We need the pivot for a drone's folding arm. The arm swings 90 degrees by hand a few times a day and is locked in flight.

Measure from the outer face of one fork cheek. The fork is 62 mm wide overall, with a reamed 10 mm bore through both cheeks and a central gap of 42.2 mm. In the gap sits the arm's knuckle, with two plastic bushes of 10 mm bore. With the covers on, there is 15 mm of free space outside each cheek; they come off for service.

At full thrust the arm presses on the pivot with about 660 N, shared by both cheeks. Crop chemicals and rinsing water reach it daily. A fitter must be able to take it out from the side, with light hand tools, to change an arm. We build 400 a year.

Chemicals and a plastic bush both call for a smooth shank that doesn't rust, so the pin is turned from 303 stainless bar and passivated. The shank is 9.96 mm, which slides in the 10 mm bores.

Strength is no issue: 660 N over two shear planes of 78 mm² is about 4 MPa. The bores set the diameter.

A head 15 mm across and 3 mm thick stops the pin at one cheek. At the other end a groove 8 mm in diameter and 1.1 mm wide takes a standard 1 mm E-clip. It starts 62.2 mm from the head, just outside the 62 mm fork, so the clip goes on without force and the pin has little end play. The clip comes off with a screwdriver.

The pin ends at 65.5 mm, which leaves a shoulder of metal beyond the groove. A 0.8 mm chamfer leads it through the bushes.

The part in CadQuery (millimetres):

```python
"""Hinge pin."""

import cadquery as cq

FORK_W = 62
PIN_D = 10

PIN_SHANK, PIN_HEAD, PIN_CLIP = PIN_D - 0.04, (15, 3), (8, FORK_W + 0.2, 1.1)  # groove for DIN 6799 8
PIN_L = FORK_W + 3.5


def make_hinge_pin():
    d, z, w = PIN_CLIP
    pin = (
        cq.Workplane("XY")
        .circle(PIN_HEAD[0] / 2)
        .extrude(-PIN_HEAD[1])
        .union(cq.Workplane("XY").circle(PIN_SHANK / 2).extrude(PIN_L).faces(">Z").chamfer(0.8))
    )
    groove = cq.Workplane("XY", origin=(0, 0, z)).circle(PIN_D / 2).circle(d / 2).extrude(w)
    return pin.cut(groove)


result = make_hinge_pin()
```
